An encoder's light source hangs under a circuit board and must shine squarely through a turning glass disc, which has to stay clean. Depths are below the board; radii are from the shaft's axis.

- Board: 50 mm across, 1.6 mm thick, with two 1.6 mm holes at 23.25 mm radius, on opposite sides.
- Light source: a metal can at 14.5 mm radius, 90° round from both holes. Its rim is 5.4 mm across and 0.5 mm thick, from depth 0.6; its body is 4.7 mm across and, with the lens, ends at 5.8. The rim's face is square to the beam.
- Disc: 33 mm across, top at 6.6. Its hub and the shaft's end rise to 5.3 within 6 mm radius.
- Detector board below the disc: out to 22 mm radius.
- The floor beneath lies at 13.8 and has a rim 44.3 mm across and 1.2 mm high.
- Near 95 °C, with vibration from the motor.
- 20,000 a year.

Aiming the light and keeping dust out can be one part, since both start from the board's underside. I mould it in glass-filled PBT, parted at that face.

A ring 48 mm outside and 45 mm inside surrounds disc and detector, with 0.5 mm to the detector board. It ends at 13.45, which leaves 0.35 mm above the floor, so it never lifts the board. It overlaps the floor's rim, and dust must turn a corner to enter.

An arm 2 mm thick reaches inward to a boss 8 mm across at 14.5 mm radius. The bore is stepped. The can's rim lies on a shoulder at depth 1.1, and that shoulder, not the soldered legs, sets the beam square. The boss ends at 4.6, 2 mm above the disc.

Two pegs of 1.4 mm enter the board's holes. They are 1.4 mm long and so stay below its upper face, and adhesive holds the ring there.

CAD program (CadQuery, mm):

```python
"""Light holder. Dust ring round the disc, with an arm that holds the light source; z = 0 under the main board."""

from math import radians, tan
import cadquery as cq

DRAFT = 1  # mouldings
BOARD_T = 1.6
BASE_T = 2
TRACK_R = 14.5
HOLDER_D, HOLDER_BORE, HOLDER_BOSS_D, HOLDER_BOSS_H, HOLDER_PLAY, HOLDER_PEG_D = 48, 45, 8, 4.6, 0.35, 1.4
MAIN_H = 15.8
LED_D = 4.7
LED_RIM_D = 5.4
LED_RIM_T = 0.5
LED_STANDOFF = 0.6


def slope(angle):
    return tan(radians(angle))


def pin(d, z0, z1, draft):
    """A round boss or core pin: d across at z0, narrowing toward z1."""
    height = abs(z1 - z0)
    cone = cq.Solid.makeCone(
        d / 2, d / 2 - height * slope(draft), height, cq.Vector(0, 0, z0), cq.Vector(0, 0, z1 - z0)
    )
    return cq.Workplane(obj=cone)


HOLDER_PEGS = [(0, side * (HOLDER_D + HOLDER_BORE) / 4) for side in (1, -1)]


def led_seat():
    """The can's rim lies on the shoulder, which aims the beam square to the disc."""
    shoulder = -LED_STANDOFF - LED_RIM_T
    return pin(LED_RIM_D + 0.3, 0, shoulder, 2 * DRAFT).union(
        pin(LED_D + 0.2, shoulder, -HOLDER_BOSS_H, DRAFT * 0.6)
    )


drop = BASE_T + HOLDER_PLAY - MAIN_H
lean = -drop * slope(DRAFT * 0.6)
holder = (
    cq.Workplane("XZ")
    .polyline([
        (HOLDER_BORE / 2 - lean, 0),
        (HOLDER_D / 2 + lean, 0),
        (HOLDER_D / 2, drop),
        (HOLDER_BORE / 2, drop),
    ])
    .close()
    .revolve(360, (0, 0, 0), (0, 1, 0))
)

arm_end = HOLDER_D / 2 - 0.4
arm = (
    cq.Workplane("XY")
    .workplane(invert=True)
    .center((TRACK_R + arm_end) / 2, 0)
    .placeSketch(cq.Sketch().rect(arm_end - TRACK_R, HOLDER_BOSS_D - 1).vertices().fillet(0.5))
    .extrude(2, taper=DRAFT)
)

holder = (
    holder.union(arm)
    .union(pin(HOLDER_BOSS_D, 0, -HOLDER_BOSS_H, DRAFT).translate((TRACK_R, 0, 0)))
    .cut(led_seat().translate((TRACK_R, 0, 0)))
)
for x, y in HOLDER_PEGS:
    holder = holder.union(pin(HOLDER_PEG_D, 0, BOARD_T - 0.2, 2 * DRAFT).translate((x, y, 0)))

result = holder
```
